Under the steel top of a lifting deck, one cross member also carries the two posts that guide the deck. That member is the task.

- Above it: the deck's 2.5 mm plate, to which it is welded.
- At its ends: two lengthwise tubes with inner faces 265 mm from the middle.
- The posts screw into round steel bosses, 24.8 mm in diameter and 28 mm long, that stand upright 200 mm to either side of the middle and are welded in.
- When the deck is down, chassis walls come within 32 mm of the plate.
- Load: 1 kN downward at the middle. In braking, one post may take the whole force and twist the member with 134 N m.
- The deck is powder-coated after welding.
- One for each robot, 120 a year.

Twisting calls for a closed section, and the 32 mm of height for a low one. A box tube of 40 × 25 × 2 mm in S235, laid flat, does both. The twist gives 134 000/(2 × 38 × 23 × 2) = 38 MPa. The load at mid-span makes 132 N m over 530 mm, or 68 MPa, without counting the deck's plate.

The tube is sawn to 530 mm to fit between its neighbours. Two 25 mm holes go through both walls, so each boss is held at top and bottom and can't lean. They leave 7.5 mm of the tube's width on either side.

A 6 mm hole in the lower wall vents the tube, which welding would otherwise seal.

The model, in CadQuery:

```python
"""Post rib."""

import cadquery as cq

SIDES = (-1, 1)
TRACK_X = 245
TRACK_T = 15
LEG_T = 5
TUBE = (40, 25, 2)
SPAR = (25, 25, 2)
SPAR_X = TRACK_X + TRACK_T + LEG_T + SPAR[0] / 2
RIVET_NUT_D = 6
GUIDE_AT = (200, -110)
POST_D = 25


def box_tube(w, h, wall, length):
    bore = (
        cq.Workplane("XY")
        .box(length, w - 2 * wall, h - 2 * wall)
        .edges("|X")
        .fillet(0.5 * wall)
    )
    return cq.Workplane("XY").box(length, w, h).edges("|X").fillet(1.5 * wall).cut(bore)


def deck_tube(section, length):
    # a weld vent
    vent = cq.Workplane("XY").center(60, 0).circle(RIVET_NUT_D / 2).extrude(-section[1])
    return box_tube(*section, length).cut(vent)


RIB_L = 2 * SPAR_X - SPAR[0]


result = (
    deck_tube(TUBE, RIB_L)
    .copyWorkplane(cq.Workplane("XY", origin=(0, 0, TUBE[1] / 2)))
    .pushPoints([(s * GUIDE_AT[0], 0) for s in SIDES])
    .hole(POST_D)
)
```
